In a cooled laboratory instrument, two fans draw room air along a sheet-metal duct, and this part must force that air between the fins of a heat sink instead of letting it pass underneath. The duct is 172 mm wide and 91 mm high inside and is lowered over the part after it is fitted; eight fins hang from the ceiling along the flow, 160 mm long, as a comb 102 mm wide whose tips end 63 mm above the floor. The floor has two M4 threads 120 mm apart across the duct, 14 mm behind the middle of the fins' length, the air is dry and slow, and 400 parts are needed a year.

The part is a wall across the duct with a gap that only the fins fill. It carries no load worth naming, so one bent piece of 2 mm galvanised sheet will do, laser cut and folded once into a wall and a 24 mm foot.

The wall is 170 mm wide and 90 mm high. That leaves 1 mm at each side and at the top, so the duct drops over it without scraping. The notch for the fins is 104 mm wide and starts 62 mm above the floor, 1 mm clear of the comb all round. It is open at the top, so the wall can stand in place before the heat sink comes down into it.

The gaps at the sides, at the top and round the comb add up to about 430 mm², against some 2200 mm² between the fins. By area, a sixth of the air at most can slip by, which I accept rather than add a seal. Two holes in the foot take M4 screws from above.

The part in FreeCAD (millimetres):

```python
"""Air guide. It shuts the duct round the fins, so that the air must pass between them.
The origin is the instrument's: the duct's floor is z = 35, the middle of the fins lies at x = 283, y = 200, and +y is to the rear."""

import FreeCAD as App
import Part
from FreeCAD import Vector

CLEARANCE = {2: 2.4, 2.9: 3.4, 3: 3.4, 4: 4.5, 5: 5.5, 6: 6.6}  # hole for each screw size


def round_edge(shape, middle, radius):
    """Fillet the edge whose middle lies at the given point."""
    edges = [e for e in shape.Edges if e.CenterOfMass.distanceToPoint(middle) < 0.01]
    return shape.makeFillet(radius, edges)


def folded(start, end, t, points):
    """Bent sheet along x: the three points (y, z) run down one face and to the rear. The inside radius is t."""
    (y0, top), (_, floor), (y1, _) = points
    section = [(y0, top), (y0, floor), (y1, floor), (y1, floor + t), (y0 + t, floor + t), (y0 + t, top)]
    wire = Part.makePolygon([Vector(start, v, w) for v, w in section + section[:1]])
    sheet = Part.Face(wire).extrude(Vector(end - start, 0, 0))
    middle = (start + end) / 2
    sheet = round_edge(sheet, Vector(middle, y0, floor), 2 * t)
    return round_edge(sheet, Vector(middle, y0 + t, floor + t), t)


def window(start, end, x0, x1, z0, z1, radius=2):
    """A cutter along y with rounded corners."""
    box = Part.makeBox(x1 - x0, end - start, z1 - z0, Vector(x0, start, z0))
    edges = [e for e in box.Edges if e.BoundBox.XLength < 0.01 and e.BoundBox.ZLength < 0.01]
    return box.makeFillet(radius, edges)


SKIRT = 35
FRAME_T = 2
REAGENTS = (283, 200)
HOLDER_Z = (148, 178)
COOLER_T = 4
COLD_BLOCK_T = 6
SINK_BASE = 10
FIN_HIGH = 30
DUCT_HALF = 88
SINK_TOP = HOLDER_Z[0] - COLD_BLOCK_T - COOLER_T
SINK_Z = SINK_TOP - SINK_BASE
SCREW_D, SCREW_LENGTH = 4, 6
AIR_GUIDE_SCREWS = [Vector(REAGENTS[0] + dx, REAGENTS[1] + 14, SKIRT + FRAME_T) for dx in (-60, 60)]

(x, y), half = REAGENTS, DUCT_HALF - FRAME_T - 1
guide = folded(x - half, x + half, FRAME_T, [(y, SINK_Z - FRAME_T - 1), (y, SKIRT), (y + 24, SKIRT)])
guide = guide.cut(window(y, y + FRAME_T, x - 52, x + 52, SINK_Z - FIN_HIGH - 1, SINK_Z + 5))
for place in AIR_GUIDE_SCREWS:
    guide = guide.cut(Part.makeCylinder(CLEARANCE[SCREW_D] / 2, SCREW_LENGTH, place - Vector(0, 0, SCREW_LENGTH)))

result = guide.removeSplitter()
Part.show(result)
```
